Requirements for the ring that joins the rotor bars at each end of a 4 kW, two-pole induction motor:
- It connects 18 round copper bars, 4 mm across, evenly spaced on a 43 mm circle. Every bar must be joined soundly, for current and for strength.
- It lies flat on the end of the rotor core, which is ground to 49.4 mm after the bars are joined. The grinding wheel must not touch the ring.
- A 34 mm shaft passes through without contact.
- The stator winding around it has a 52 mm bore.
- Up to 10 mm of length is free beyond the core; a balance ring, 34 to 46 mm across, then sits against it.
- It turns at 25,000 rpm.
- Two per motor, 600 a year.

With 18 bars and two poles, the ring carries 1 / (2 sin 10°) = 2.9 times the current of one bar. For equal current density it needs 36 mm² of copper. A section 6.5 wide and 8 long gives 52 mm², so the ring runs cooler than the bars.

It is turned from copper ETP, like the bars, and drilled. The holes are 4.1 mm, which leaves 0.1 mm of play for filler when the cage is furnace-brazed, in nitrogen or vacuum because hydrogen makes ETP copper brittle.

The outside is 49 mm, 0.2 per side below the ground core, so the wheel passes clear. The 36 mm bore stands about 1 mm off the shaft.

At 25,000 rpm the rim runs at 64 m/s, and the hoop stress is about 8,930 × 64² = 37 MPa. Brazing leaves copper soft, and only 0.95 mm remains outside each hole, so the finished rotor needs an overspeed test.

The model, in build123d:

```python
"""End ring."""

from math import cos, radians, sin
from build123d import *

def polar(r, angle):
    return r * cos(radians(angle)), r * sin(radians(angle))


def circle_of(r, count, start=0):
    return [polar(r, start + 360 * i / count) for i in range(count)]


BARS = 18
BAR_HOLE = 4.1
BAR_R = 21.5
END_RING_D, END_RING_BORE, END_RING_H = 49, 36, 8
UP = (Align.CENTER, Align.CENTER, Align.MIN)


def section(outside, inside=()):
    """Half section of a round piece from its outside and inside, each as (diameter, height), rising."""
    inside = inside or [(0, outside[0][1]), (0, outside[-1][1])]
    with BuildSketch(Plane.XZ) as sketch:
        Polygon(*[(d / 2, z) for d, z in [*outside, *reversed(inside)]], align=None)
    return sketch.sketch


def outer(d, z0, z1, c=0.3):
    """A plain diameter with both ends chamfered."""
    return [(d - 2 * c, z0), (d, z0 + c), (d, z1 - c), (d - 2 * c, z1)]


def inner(d, z0, z1, c=0.3):
    """A plain bore with both mouths chamfered."""
    return [(d + 2 * c, z0), (d, z0 + c), (d, z1 - c), (d + 2 * c, z1)]


def pockets(places, d, z0, z1):
    """Flat-bottomed holes between two heights."""
    with Locations(*[(x, y, min(z0, z1)) for x, y in places]):
        Cylinder(d / 2, abs(z1 - z0), align=UP, mode=Mode.SUBTRACT)


END_RING_OUT = outer(END_RING_D, 0, END_RING_H)
END_RING_IN = inner(END_RING_BORE, 0, END_RING_H)

with BuildPart() as part:
    revolve(section(END_RING_OUT, END_RING_IN), Axis.Z)
    pockets(circle_of(BAR_R, BARS), BAR_HOLE, 0, END_RING_H)

result = part.part
```
